The knee of a circuit breaker's closing toggle needs a pin through five pieces with 8 mm bores: an 8 mm link in the middle, a 4 mm plate on each side of it, and outside these two hardened rollers, 18 mm in diameter and 6 wide, all with 0.2 mm between them, so that the stack measures 28.8 mm. A striker pushes on the two rollers with 1.44 kN together as closing starts (spring 1230 N × 84/72 of lever), the closed link presses on the pin with about 2.6 kN (1.83 kN of thrust and 1.31 kN from a stop dowel, 69° apart), and everything must turn freely for 10,000 greased operations. The plates of the charging lever pass on both sides, 19 mm from the middle; 3,000 a year are needed, and the knee must come apart for repair.

The rollers hang outside the plates, so the pin is bent at both ends, and hard rollers turn on it. It is turned from 42CrMo4 bar sold at 30 HRC and needs no heat treatment afterwards.

The shank is 7.95 mm, which gives 0.05 of play in every bore. In the closed toggle, half of the link's 2.6 kN acts 2 mm from the pin's middle and is carried by a plate at 6.2 mm, so the bending stress is 1300 × 4.2 / 49 = 111 MPa.

One end has a head 11 mm across and 1.5 thick, which keeps its roller on. The other has a groove 7 mm in diameter and 0.95 wide for a retaining clip, so the knee can be taken apart. The shank between head and groove is 28.9 mm long, 0.1 more than the stack, and the clip doesn't pinch the rollers.

The pin reaches 15.9 mm from the middle at its head and 16.8 at its tip, at least 2.2 clear of the lever's plates.

The part in OpenSCAD (millimetres):

```openscad
// Knee pin. z = 0 lies under its head, and the middle of the stack at z = 14.4.

$fn = 96;

RUN = 0.05;
END_PLAY = 0.2;

CRANK_T = 4;
LINK_T = 8;
LINK_PIN = 8;
FORK_IN = LINK_T / 2 + END_PLAY;
FORK_OUT = FORK_IN + CRANK_T;

grip = 2 * (FORK_OUT + 6 + END_PLAY);

head_d = 11;
head_t = 1.5;
groove_d = 7;
groove_w = 0.95;
tip = 1.3;
lead = 0.3;

module pin() {
    r = (LINK_PIN - RUN) / 2;
    groove_z = grip + 0.1;
    tip_z = groove_z + groove_w;
    end_z = tip_z + tip;

    // Revolved about z, with a lead-in at both ends.
    rotate_extrude()
        polygon([
            [0, -head_t],
            [head_d / 2 - lead, -head_t],
            [head_d / 2, -head_t + lead],
            [head_d / 2, 0],
            [r, 0],
            [r, groove_z],
            [groove_d / 2, groove_z],
            [groove_d / 2, tip_z],
            [r, tip_z],
            [r, end_z - lead],
            [r - lead, end_z],
            [0, end_z]
        ]);
}

pin();
```
